- Rotor shaft and output of a servo motor: 2.8 Nm, 10,000 rpm. 250 N radial at −10, 100 N axial.
- Datum: the shoulder for the customer's hub; plus is rearward, in mm.
- Hub: 9 k6 from −20 to 0, key 3 x 3 x 12, M3 centre thread.
- Seal: 12 mm lip, 0.3 to 5.3.
- Front bearing: bore 12, 7.5 to 15.5, held both ways.
- Balance rings: bore 13, 26 to 30; bore 12.5, 79 to 83.
- Two cores: bore 13, 30 to 79, pressed on; key 3 x 3 x 36.
- Rear bearing: bore 10, 102 to 108. Loose spacer to 116.
- Resolver: bore 9.52, 116 to 132; key 2 x 2 x 6; clamped by an M5 screw and washer.
- Keys in line, to phase magnets and resolver.
- Rings, cores, rear bearing and resolver go on from the rear; the front bearing from the front.

The order of fitting sets the diameters. From a 15 mm collar the seats step down to the rear, 13.03, 12.53, 10.005 and 9.5 mm, so that each part slides freely until it reaches a seat of its own size. Forward of the collar come 12.005 mm for the bearing and 11.96 mm for the seal, which the bearing slips over.

C45 can be induction hardened under the seal's lip and is strong enough. At the hub's shoulder the undercut leaves 8.6 mm, and 250 N × 10 mm gives 40 MPa of bending there. The 2.8 Nm add 22 MPa of shear, which makes 56 MPa together. The bending reverses at every turn, so fatigue sets the limit: even if the undercut's corners triple the stress, its 168 MPa stay below the 250 MPa or so that normalised C45 bears in endless reversal.

It is turned from bar, then ground on all seats between the centres in its two ends, so they share one axis. Undercuts at the shoulders let the wheel run out. The three keyways are milled in one line.

A groove at 6.5 mm takes a retaining ring, which holds the bearing against the collar. The tail ends 1 mm inside the resolver, so the washer clamps the resolver and not the shaft.

The model, in build123d:

```python
"""Shaft. Origin: the shoulder behind the shaft end, level with the mounting face. The outer keyway stays empty until a coupling is fitted."""

import math
from build123d import *

LEAD_IN = 0.5
EDGE = 0.3  # a broken edge
SLIDE_FIT = 0.02  # the play of the resolver's seat
PITCH = {2: 0.4, 2.5: 0.45, 3: 0.5, 5: 0.8}
BODY_SCREW = 3
ROTOR_SCREW = 5
DRILL_POINT = 140
FRONT_BEARING, FRONT_BEARING_AT = (12, 28, 8, 17.1), 7.5
REAR_BEARING, REAR_BEARING_AT = (10, 22, 6, 13.8), 102
FRONT_BEARING_END = FRONT_BEARING_AT + FRONT_BEARING[2]
REAR_BEARING_END = REAR_BEARING_AT + REAR_BEARING[2]
SHAFT_RING_D, SHAFT_RING_GROOVE, SHAFT_RING_THICK = 11.5, 1.1, 1  # DIN 471 12 x 1
SHAFT_GROOVE_AT = FRONT_BEARING_AT - SHAFT_RING_THICK
STACK_AT, SHEET, SHEETS = 30, 0.35, 140
STACK_LENGTH = SHEET * SHEETS  # the stator's stack of sheets; the two cores together are as long
STACK_END = STACK_AT + STACK_LENGTH
CORE_BORE = 13
RING_WIDTH = 4
REAR_RING_BORE = 12.5
CORE_KEY, RESOLVER_KEY = (3, 36, 1.8, 1.4), (2, 6, 1.2, 1)  # DIN 6885 A: width and height, length, depth in the shaft, depth in the hub
RESOLVER_BORE = 9.52
RESOLVER_LENGTH = 16
RESOLVER_AT = 116
RESOLVER_END = RESOLVER_AT + RESOLVER_LENGTH
K_FIT, PRESS_FIT = 0.005, 0.03  # the middle of k5 and k6 at these sizes; the grip of cores and rings
SHAFT_END_D, SHAFT_END_LENGTH, SHAFT_END_EDGE = 9 + K_FIT, 20, 0.8
KEYWAY_WIDTH, KEYWAY_DEPTH, KEYWAY_LENGTH, KEYWAY_AT = 3, 1.8, 12, -11
CENTRE_D, CENTRE_THREAD = 4.6, 9
SEAL_TRACK_D, SEAL_TRACK_END = FRONT_BEARING[0] - 0.04, SHAFT_GROOVE_AT + SHAFT_RING_GROOVE / 2  # induction hardened and ground; the bearing slips over it
FRONT_JOURNAL_D, REAR_JOURNAL_D = FRONT_BEARING[0] + K_FIT, REAR_BEARING[0] + K_FIT  # k5
COLLAR_D, CORE_SEAT_D, RING_SEAT_D, WAIST_D = 15, CORE_BORE + PRESS_FIT, REAR_RING_BORE + PRESS_FIT, 12.3
COLLAR_END, CORE_SEAT_END, RING_SEAT_END = STACK_AT - RING_WIDTH, STACK_END - 3, STACK_END + RING_WIDTH  # a core finds its key before the seat grips it
CORE_KEY_AT, RESOLVER_KEY_AT = STACK_END - LEAD_IN - CORE_KEY[1] / 2, RESOLVER_AT + 1 + RESOLVER_KEY[1] / 2
RESOLVER_SEAT_D = RESOLVER_BORE - SLIDE_FIT
SHAFT_TAIL_AT = RESOLVER_END - 1  # short of the resolver's face, so that the washer bears on its hub
REAR_CENTRE_D, ROTOR_THREAD = 6.5, 9
UNDERCUT_WIDTH, UNDERCUT_DEPTH = 1.1, 0.2  # for the grinding wheel at each shoulder


def tan(degrees):
    return math.tan(math.radians(degrees))


def outline(points, plane=Plane.XY):
    """A closed figure through (x, y) corners; a third number rounds that corner."""
    with BuildSketch(plane) as figure:
        Polygon(*[point[:2] for point in points], align=None)
        for x, y, radius in (point for point in points if len(point) == 3):
            fillet(figure.vertices().sort_by_distance((x, y, 0))[0], radius)
    return figure.sketch


def half_section(points):
    """The section of a turned shape, through (radius, z) corners."""
    return outline(points, Plane.XZ)


def tap_drill(thread):
    return thread - PITCH[thread]


def drill_depth(thread, depth):
    """How deep the tap drill goes at its full diameter, for a blind thread of that depth."""
    return depth + 2 * PITCH[thread]


def point_length(diameter):
    return diameter / 2 / tan(DRILL_POINT / 2)


def tapped_hole(thread, depth):
    """A blind tapped hole from z = 0 downward."""
    core, floor = tap_drill(thread), -drill_depth(thread, depth)
    with BuildPart() as hole:
        revolve(half_section([(0, 0), (thread / 2, 0), (thread / 2, -depth), (core / 2, -depth), (core / 2, floor), (0, floor - point_length(core))]), Axis.Z)
    return hole.part


def shaft_steps():
    """(radius, z) along the shaft, without its grooves."""
    end, track, front, collar, core = SHAFT_END_D / 2, SEAL_TRACK_D / 2, FRONT_JOURNAL_D / 2, COLLAR_D / 2, CORE_SEAT_D / 2
    ring, waist, rear, resolver = RING_SEAT_D / 2, WAIST_D / 2, REAR_JOURNAL_D / 2, RESOLVER_SEAT_D / 2
    tip, step = -SHAFT_END_LENGTH, SEAL_TRACK_END
    return [(end - SHAFT_END_EDGE, tip), (end, tip + SHAFT_END_EDGE), (end, 0), (track - LEAD_IN, 0), (track, LEAD_IN), (track, step), (front, step), (front, FRONT_BEARING_END),
            (collar, FRONT_BEARING_END), (collar, COLLAR_END), (core, COLLAR_END), (core, CORE_SEAT_END), (ring, CORE_SEAT_END + 2 * LEAD_IN),
            (ring, RING_SEAT_END), (waist, RING_SEAT_END + 2 * LEAD_IN), (waist, REAR_BEARING_AT), (rear, REAR_BEARING_AT), (rear, REAR_BEARING_END - 2 * LEAD_IN), (resolver, REAR_BEARING_END - EDGE),
            (resolver, SHAFT_TAIL_AT - EDGE), (resolver - EDGE, SHAFT_TAIL_AT)]


FRONT_GROOVES = [(SHAFT_END_D - 2 * UNDERCUT_DEPTH, -UNDERCUT_WIDTH, UNDERCUT_WIDTH),
                 (SHAFT_RING_D, SHAFT_GROOVE_AT, SHAFT_RING_GROOVE),
                 (FRONT_BEARING[0] - 2 * UNDERCUT_DEPTH, FRONT_BEARING_END - UNDERCUT_WIDTH, UNDERCUT_WIDTH)]
REAR_GROOVES = [(CORE_BORE - 2 * UNDERCUT_DEPTH, COLLAR_END, UNDERCUT_WIDTH),
                (REAR_BEARING[0] - 2 * UNDERCUT_DEPTH, REAR_BEARING_AT, UNDERCUT_WIDTH)]
KEYWAYS = [(KEYWAY_AT, KEYWAY_LENGTH, KEYWAY_WIDTH, SHAFT_END_D / 2 - KEYWAY_DEPTH),
           (CORE_KEY_AT, CORE_KEY[1], CORE_KEY[0], CORE_BORE / 2 - CORE_KEY[2]),
           (RESOLVER_KEY_AT, RESOLVER_KEY[1], RESOLVER_KEY[0], RESOLVER_SEAT_D / 2 - RESOLVER_KEY[2])]

tip = -SHAFT_END_LENGTH
with BuildPart() as shaft:
    revolve(half_section([(0, tip + CENTRE_D / 2 / tan(30)), (CENTRE_D / 2, tip), *shaft_steps(),
                          (REAR_CENTRE_D / 2, SHAFT_TAIL_AT), (0, SHAFT_TAIL_AT - REAR_CENTRE_D / 2 / tan(30))]), Axis.Z)
    for root, start, width in FRONT_GROOVES + REAR_GROOVES:
        revolve(half_section([(root / 2, start), (COLLAR_D, start), (COLLAR_D, start + width), (root / 2, start + width)]), Axis.Z, mode=Mode.SUBTRACT)
    with Locations(Pos(0, 0, tip) * Rot(180, 0, 0)):
        add(tapped_hole(BODY_SCREW, CENTRE_THREAD), mode=Mode.SUBTRACT)
    with Locations((0, 0, SHAFT_TAIL_AT)):
        add(tapped_hole(ROTOR_SCREW, ROTOR_THREAD), mode=Mode.SUBTRACT)
    for middle, length, width, floor in KEYWAYS:
        with BuildSketch(Plane((0, floor, middle), x_dir=(0, 0, 1), z_dir=(0, 1, 0))):
            SlotOverall(length, width)
        extrude(amount=width, mode=Mode.SUBTRACT)

result = shaft.part
```
